An operator indexes a dividing head by swinging this lever through up to 93°, with 27 N m at the spindle and as much as 125 N at a 32 mm ball knob with an M8 thread. It's fixed to the rear end face of a 70 mm journal with four M6 threads on a 56 mm circle, round a 40 mm spindle tail that stands out 15 mm; its sides, 10 mm either side of its centreline, strike 18 mm pins on a 75 mm radius. Measured from that end face, the housing's back is 8 mm ahead, with corners reaching 156 mm from the axis, and when the head lies on its back the machine table is 20 mm behind, yet the hand needs 25 mm between knob and table. The knob must stay within 275 mm of the axis, and 1,000 levers a year will work among coolant.

A straight lever would carry the knob 2 mm into the table. So it runs flat to 155 mm, then bends forward by 28°, just where it reaches the housing's corners. That puts the knob 27 mm off the table and 217 mm from the axis, where 125 N gives the 27 N m.

The arm is 20 x 12 mm. Where it leaves the hub, 125 N x 174 mm on 800 mm³ gives 27 MPa, low for S235. The hub is 70 mm across like the journal, with a 42 mm hole for the spindle tail and 15 mm fillets into the arm. Its four screw heads are sunk 6.5 mm, so nothing catches a hand.

I cut it from 12 mm plate by laser, and bend it round a 20 mm inside radius, which this thickness takes easily. The end tapers to 13 mm and is tapped M8 for the knob's stud. It's tumbled and blackened.

CAD program (CadQuery, mm):

```python
"""Index lever. Cranked forward, so that fingers pass between knob and table when the head lies on its back.

z points forward from the lever's rear face; the face at z = 12 seats on the journal's end face."""

import cadquery as cq

CAP_M = 20
CARRIER_JOURNAL = 70
LEVER_WIDTH = 20
LEVER_THICK = 12
LEVER_BORE, LEVER_CIRCLE, LEVER_FILLET = 42, 56, 15
CRANK_AT, CRANK, CRANK_RADIUS, CRANK_LENGTH = 155, 28, 20, 43
LEVER_TAPER, LEVER_TIP = 32, 13
KNOB_M = 8
KNOB_THREAD = 13
M6_CLEAR, M6_SINK = 6.6, (11, 6.5)
TAP_DRILL = {4: 3.3, 5: 4.2, 6: 5, 8: 6.8, 10: 8.5, 12: 10.2, CAP_M: 18.5}


def tapped(m, depth):
    """Blind hole down from z = 0 with the drill's point; its mouth is tapped."""
    d = TAP_DRILL[m]
    end = depth + 3
    return (
        cq.Workplane("XZ")
        .polyline([(0, 0), (m / 2, 0), (m / 2, -depth), (d / 2, -depth), (d / 2, -end), (0, -end - 0.3 * d)])
        .close()
        .revolve(360, (0, 0), (0, 1))
    )


def grip_points(start):
    """The tapering end of the lever, beyond its bend."""
    side = [(start, LEVER_WIDTH / 2), (start + CRANK_LENGTH - LEVER_TAPER, LEVER_WIDTH / 2), (start + CRANK_LENGTH, LEVER_TIP / 2)]
    return [(x, -y) for x, y in side] + side[::-1]


# The flat lever, out to its bend
flat = (
    cq.Workplane("XY")
    .circle(CARRIER_JOURNAL / 2)
    .extrude(LEVER_THICK)
    .union(cq.Workplane("XY").box(CRANK_AT, LEVER_WIDTH, LEVER_THICK, centered=(False, True, False)))
    .edges("|Z")
    .edges("<X")
    .fillet(LEVER_FILLET)
    .faces("<Z")
    .workplane(origin=(0, 0, 0))
    .hole(LEVER_BORE)
    .faces("<Z")
    .workplane(origin=(0, 0, 0))
    .polarArray(LEVER_CIRCLE / 2, 45, 360, 4)
    .cboreHole(M6_CLEAR, *M6_SINK)
)

# The bend
axis_height = LEVER_THICK / 2 + CRANK_RADIUS
bend = (
    cq.Workplane("YZ", origin=(CRANK_AT, 0, LEVER_THICK / 2))
    .rect(LEVER_WIDTH, LEVER_THICK)
    .revolve(CRANK, (0, axis_height), (-1, axis_height))
)

# The grip, tapped for the knob and then turned up about the bend's axis
knob_hole = (
    tapped(KNOB_M, KNOB_THREAD + 2)
    .rotate((0, 0, 0), (0, 1, 0), 90)
    .translate((CRANK_AT + CRANK_LENGTH, 0, LEVER_THICK / 2))
)
grip = (
    cq.Workplane("XY")
    .polyline(grip_points(CRANK_AT))
    .close()
    .extrude(LEVER_THICK)
    .cut(knob_hole)
    .rotate(
        (CRANK_AT, 0, LEVER_THICK + CRANK_RADIUS),
        (CRANK_AT, -1, LEVER_THICK + CRANK_RADIUS),
        CRANK,
    )
)

result = flat.union(bend).union(grip)
```
